The two frame rails of a model rock crawler stand 72 mm apart and need a tie at each end, 8,000 ties a year in all. Each rail is 4 mm thick and offers two 3.4 mm holes, 9 mm apart lengthwise and level with each other. The front tie also carries the bumper. Measured from the tie's centre, two pairs of bumper tabs, each 12 mm wide, fork it at 20 mm left and right with a gap of 8.2 mm, centred on the rail holes' height, and one vertical M3 screw goes through each pair. When someone lifts the loaded car by its bumper, 50 N acts 44 mm ahead of the tie. Collisions at up to 12 km/h come on top of that, as do mud and water.

One shape serves both ends; the rear one leaves its bumper holes empty. That is cheaper than a second mould. Glass-filled nylon suits the volume and takes thread-forming screws directly.

The bumper's fork sets the height at 8 mm. The 9 mm pitch of the rail holes, plus material round them, makes the bar 15.4 mm wide. Two screws at each end stop it from twisting: lifting gives 50 x 44 = 2,200 N mm, so 1,100 / 9 = 122 N on each screw. The front ones also bear a quarter of the 50 N each, which makes 122 + 12.5 = 135 N, or about 7.5 MPa over 6 mm of an M3 thread. Collisions have to be tested.

A solid bar would sink and warp, so pockets open downward under a 2.2 mm skin, where water drains too. Nylon stays only round the screws, in the side walls and in a rib at the middle. The ends are square to the rails, and slides core their 2.4 mm holes, 7 mm deep.

CAD program (CadQuery, mm):

```python
"""Cross member."""

import cadquery as cq

DRAFT = 0.75
WALL = 2.2
PILOT = {2: 1.6, 2.5: 2.0, 3: 2.4}  # holes in which a screw forms its thread
RAIL_PILOT = 7
SIDES = (-1, 1)
RAIL_IN = 36
CROSS_PITCH, CROSS_H, BUMPER_TAB_Y = 9, 8, 20


def pocket(x0, x1, y0, y1, r):
    """A drafted pocket with rounded corners, open at the bottom and WALL short of the top."""
    outline = cq.Sketch().rect(abs(x1 - x0), abs(y1 - y0)).vertices().fillet(r)
    return (
        cq.Workplane("XY", origin=((x0 + x1) / 2, (y0 + y1) / 2, -CROSS_H / 2))
        .placeSketch(outline)
        .extrude(CROSS_H - WALL, taper=DRAFT)
    )


def make_cross_member():
    half, h = CROSS_PITCH / 2 + 3.2, CROSS_H / 2
    member = (
        cq.Workplane("XY", origin=(0, 0, -h))
        .rect(2 * half, 2 * (RAIL_IN + 1))
        .extrude(CROSS_H, taper=DRAFT)
    )
    # Squares the moulding's ends off to the rails' inner faces.
    member = member.intersect(cq.Workplane("XY").box(40, 2 * RAIL_IN, CROSS_H))

    for y0, y1 in ((-BUMPER_TAB_Y + 4, -1), (1, BUMPER_TAB_Y - 4), (BUMPER_TAB_Y + 3.5, RAIL_IN - 8), (8 - RAIL_IN, -BUMPER_TAB_Y - 3.5)):
        member = member.cut(pocket(WALL - half, half - WALL, y0, y1, 1))
    for s in SIDES:
        member = member.cut(pocket(-1.6, 1.6, s * (RAIL_IN - 8.5), s * (RAIL_IN - WALL), 0.5))
        member = member.cut(pocket(s * 3.2, s * (half - 1.8), -BUMPER_TAB_Y - 4, BUMPER_TAB_Y + 4, 0.5))
        member = member.cut(
            cq.Workplane("XZ", origin=(0, s * RAIL_IN, 0))
            .pushPoints([(t * CROSS_PITCH / 2, 0) for t in SIDES])
            .circle(PILOT[3] / 2)
            .extrude(s * RAIL_PILOT)
        )
    return member.cut(
        cq.Workplane("XY", origin=(0, 0, -h))
        .pushPoints([(0, s * BUMPER_TAB_Y) for s in SIDES])
        .circle(PILOT[3] / 2)
        .extrude(CROSS_H)
    )


result = make_cross_member()
```
